Two of these go into every toy dog, 200,000 a year, as the leg-side half of a free-running rear wheel. With the middle of the tyre as datum, the hard ABS tyre is 14 mm wide, with a bore of 31.1 mm and inside it a rib 1.4 mm wide, 28.4 mm across. A steel axle, 3 mm across and knurled at its end, turns in the leg and reaches 9.3 mm into the hub from a face 10.2 mm toward the leg. A child may pull the wheel off its axle with 90 N; the dog's weight puts only about 0.5 N on it.

Holding the axle against 90 N matters far more here than carrying the dog. A central post, 6 mm across at its tip, grips the axle over 7.5 mm and the floor below it over the rest. Spread over 9.3 mm, the pull asks about 1 MPa of shear at the knurl. The hole is 2.96 mm, for a press fit, and a 0.3 mm chamfer leads the axle in.

Round the post the hub is an ABS cup with a 1.8 mm wall, so it cools evenly and stays light. Its rim seats on the tyre's rib, which sets the depth, and 0.15 mm all round is left for glue. ABS on ABS makes a sound glued joint.

The closed floor faces the leg and rounds off toward the tyre. The gate lies at the widest place, where the tyre covers it. Only 0.14 mm is free there, so the gate's stub is trimmed to stand less than 0.1 mm proud.

The model, in CadQuery:

```python
"""Rear hub."""

import math
import cadquery as cq

WALL = 1.8
DRAFT = 1.0
TYRE_LIP = 1.1
REAR_WIDE = 14
REAR_DOME_R = 15.4
HUB_FLOOR, HUB_FLOOR_R = -10.2, 12.3
REAR_RIB = 0.7
AXLE = 3
AXLE_LONG = 18.5
AXLE_BEARING = 9.2


def post(at, tip, root, d, draft=DRAFT):
    """A round post along Z, d across at its tip and wider toward its root."""
    long = tip - root
    root_r = d / 2 + long * math.tan(math.radians(draft))
    return cq.Workplane("XY", origin=(*at, root)).circle(root_r).extrude(long, taper=draft)


def rear_hub_form(wall):
    edge, r = -REAR_WIDE / 2 + TYRE_LIP, REAR_DOME_R + 0.1 - wall
    if wall:
        profile = cq.Workplane("XZ").polyline([
            (0, HUB_FLOOR + wall),
            (HUB_FLOOR_R - wall / 2, HUB_FLOOR + wall),
            (r - 0.2, edge - 0.3),
            (r - 0.1, 0),
            (0, 0),
        ])
    else:
        profile = (
            cq.Workplane("XZ")
            .moveTo(0, HUB_FLOOR)
            .lineTo(HUB_FLOOR_R, HUB_FLOOR)
            .threePointArc((r - 1, HUB_FLOOR + 1.8), (r, edge))
            .lineTo(r - 0.09, -REAR_RIB)
            .lineTo(0, -REAR_RIB)
        )
    return profile.close().revolve(360, (0, 0), (0, 1))


hub = (
    rear_hub_form(0)
    .cut(rear_hub_form(WALL))
    .union(post((0, 0), HUB_FLOOR + AXLE_LONG - AXLE_BEARING, HUB_FLOOR + 1, AXLE + 3))
    .faces("<Z").workplane(origin=(0, 0, 0)).hole(AXLE - 0.04)
    .faces("<Z").edges(cq.selectors.RadiusNthSelector(0)).chamfer(0.3)
)

result = hub
```
